Design the turning table of a hollow indexing gearbox, which is also the outer race of its bearing. Heights are from its underside; the fixture face is at 27.

- Gear rim: 67.94 mm bore, 9 mm wide, shrunk on at the bottom; peak torque 40 N m.
- Outer lip seal: runs on 70 mm at height 10.5.
- Rollers: 5 × 4.8 mm, crossed, on a 49 mm circle at height 15. The inner race is one piece, with 48.2 mm lands. A 7 mm radial plug at 0° and a 3 × 14 mm pin close the way in.
- Housing collar: 52 mm across, up to height 3.5.
- Inner seal: 52 × 4 mm, from height 19.5.
- Fixture: 62.5 mm circle, M4 at 30° and every 60°, 5 mm dowels at −60° and 120°; 52 mm recess.
- Home flag: M2 screws at −70° and −50°, height 22.6.

Tilt 21 N m, axial load 500 N. Yearly: 1,200.

One piece serves as table and race, so no joint adds runout. It is 16MnCr5, turned from tube and drilled, then case-hardened with its threads left soft. Raceway, gear seat and the 70 mm rim that the outer seal runs on are ground, with the plug pinned in its hole, so that the rollers meet no step there.

The raceway is a 90° vee with a root groove 56 mm across, which leaves 7 mm of wall to the 70 mm rim. A split race would need screws in that wall, so the ring stays whole and the rollers enter through the 7 mm hole. The pin's hole stands on the fixture's circle, 1.7 mm outside the raceway's root. It is 3 mm for 18 mm down, then 2.8 mm right through, so that the pin can be driven out.

The gear seat is 68 mm, with a shoulder at height 9. The skirt's 54 mm bore clears the collar by 1 mm. The 52 mm recess is 7.5 mm deep and holds the seal with room for the fixture's spigot above. The flag's two threads straddle a dowel hole.

The part in CadQuery (millimetres):

```python
"""Output ring. Table and outer race in one. Origin on its axis, in its underside; the filling hole lies on +X."""

import math
import cadquery as cq

LEAD_IN = 0.5  # chamfer at seats and spigots
ROOT_R = 0.6  # inside corners of hardened pieces
MOUTH = 0.2  # chamfer at the mouth of a hole
DRILL_POINT = 140
PITCH = {2: 0.4, 2.5: 0.45, 3: 0.5, 4: 0.7, 5: 0.8, 8: 1.25}
GEAR_W = 9
GEAR_SEAT_D = 68
DOWEL_D = 5
RING_D, RING_H, RECESS_D = 70, 27, 52
TABLE_PCD, TABLE_M = 62.5, 4  # fixture face: six M4 and two 5 H7, centred by 70 h7 or 52 H7
TABLE_DEPTHS, TABLE_DOWEL_DEPTH = (8.5, 10), 6.5
TABLE_HOLE_ANGLES = range(30, 360, 60)  # from the filling plug
FLAG_ANGLE = -60
TABLE_DOWEL_ANGLES = (FLAG_ANGLE, FLAG_ANGLE + 180)
SKIRT_D, SKIRT_H = 54, 4.5  # clears the housing's collar
UNDERCUT_W, UNDERCUT = 1, 0.3  # run-out of the grinding wheel
RACE_D, RACE_H, RACE_GAP = 49, 15, 0.8  # leaves 1.7 of the hardened plug between the raceway's root and its pin
ROLLER_D = 5
VEE = ROLLER_D / math.sqrt(2)  # from the roller circle to the apex of a raceway
FILL_D = 7
PIN_D = 3
FILL_PIN_DEPTH = 18
PUNCH_D = 2.8  # the pin's hole goes on through the ring, so that it can be driven out
RECESS_H = 7.5
FLAG_SCREW_H = 22.6
WING_ANGLE = 10
FLAG_M = 2
FLAG_DEPTHS = (4.8, 5.6)


def polar(radius, angle):
    return radius * math.cos(math.radians(angle)), radius * math.sin(math.radians(angle))


def turned(profile):
    """A solid of revolution about Z from (radius, height) corners."""
    return cq.Workplane("XZ").polyline(profile).close().revolve(360, (0, 0, 0), (0, 1, 0))


def drill_tip(d):
    return d / 2 / math.tan(math.radians(DRILL_POINT / 2))


def tap_drill(m):
    return round(m - PITCH[m] + 0.001, 1) if m > 2.5 else m - PITCH[m]


def tapped(m, depths, mouth=MOUTH):
    """The room of a blind thread below z = 0: countersink, thread, core hole and drill point."""
    (thread, drill), core = depths, tap_drill(m)
    return turned([(0, 0), (m / 2 + mouth, 0), (m / 2, -mouth), (m / 2, -thread), (core / 2, -thread), (core / 2, -drill), (0, -drill - drill_tip(core))])


def drilled(d, depth):
    """The room of a plain hole below z = 0, with its countersink and drill point."""
    return turned([(0, 0), (d / 2 + MOUTH, 0), (d / 2, -MOUTH), (d / 2, -depth), (0, -depth - drill_tip(d))])


def radial(angle, radius, z):
    """A place on a cylinder, its z axis pointing outward."""
    return cq.Location((0, 0, 0), (0, 0, 1), angle) * cq.Location((radius, 0, z), (0, 1, 0), 90)


def raceway(side):
    """Corners of a 90 degree raceway with its root groove, from below. side: 1 in the ring, -1 in the inner race."""
    land = RACE_GAP / 2
    flank = [(land, land - VEE), (VEE - UNDERCUT_W / 2, -UNDERCUT_W / 2), (VEE, -UNDERCUT_W / 2)]
    return [(RACE_D / 2 + side * dr, RACE_H + dz) for dr, dz in flank + [(dr, -dz) for dr, dz in reversed(flank)]]


def flag_screw_places(radius):
    return [radial(FLAG_ANGLE + side * WING_ANGLE, radius, FLAG_SCREW_H) for side in (-1, 1)]


def on_face(angles):
    return [cq.Location((*polar(TABLE_PCD / 2, a), RING_H)) for a in angles]


rim, seat, land, recess = RING_D / 2, GEAR_SEAT_D / 2, (RACE_D + RACE_GAP) / 2, RECESS_D / 2

# Seat of the gear rim, and the rim that the outer seal runs on
ring = turned([
    (0, 0), (seat - LEAD_IN, 0), (seat, LEAD_IN), (seat, GEAR_W - UNDERCUT_W), (seat - UNDERCUT, GEAR_W - UNDERCUT_W),
    (seat - UNDERCUT, GEAR_W), (rim, GEAR_W), (rim, RING_H - LEAD_IN), (rim - LEAD_IN, RING_H), (0, RING_H),
])

# Skirt, raceway and the recess that holds the inner seal
skirt = turned([
    (0, 0), (SKIRT_D / 2 + LEAD_IN, 0), (SKIRT_D / 2, LEAD_IN), (SKIRT_D / 2, SKIRT_H), (0, SKIRT_H),
]).faces(">Z").edges().fillet(ROOT_R)
bore = turned([
    (0, 0), (land, 0), *raceway(1),
    (land, RING_H - RECESS_H), (recess, RING_H - RECESS_H), (recess, RING_H - LEAD_IN), (recess + LEAD_IN, RING_H), (0, RING_H),
])
ring = ring.cut(skirt).cut(bore)

# Filling hole for the rollers
ring = ring.cut(cq.Workplane("YZ").center(0, RACE_H).circle(FILL_D / 2).extrude(RING_D))

for places, hole in (
    (on_face(TABLE_HOLE_ANGLES), tapped(TABLE_M, TABLE_DEPTHS)),
    (on_face(TABLE_DOWEL_ANGLES), drilled(DOWEL_D, TABLE_DOWEL_DEPTH)),
    (on_face([0]), drilled(PIN_D, FILL_PIN_DEPTH)),
    (on_face([0]), drilled(PUNCH_D, RING_H)),
    (flag_screw_places(rim), tapped(FLAG_M, FLAG_DEPTHS)),
):
    for place in places:
        ring = ring.cut(hole.val().moved(place))

result = ring
```
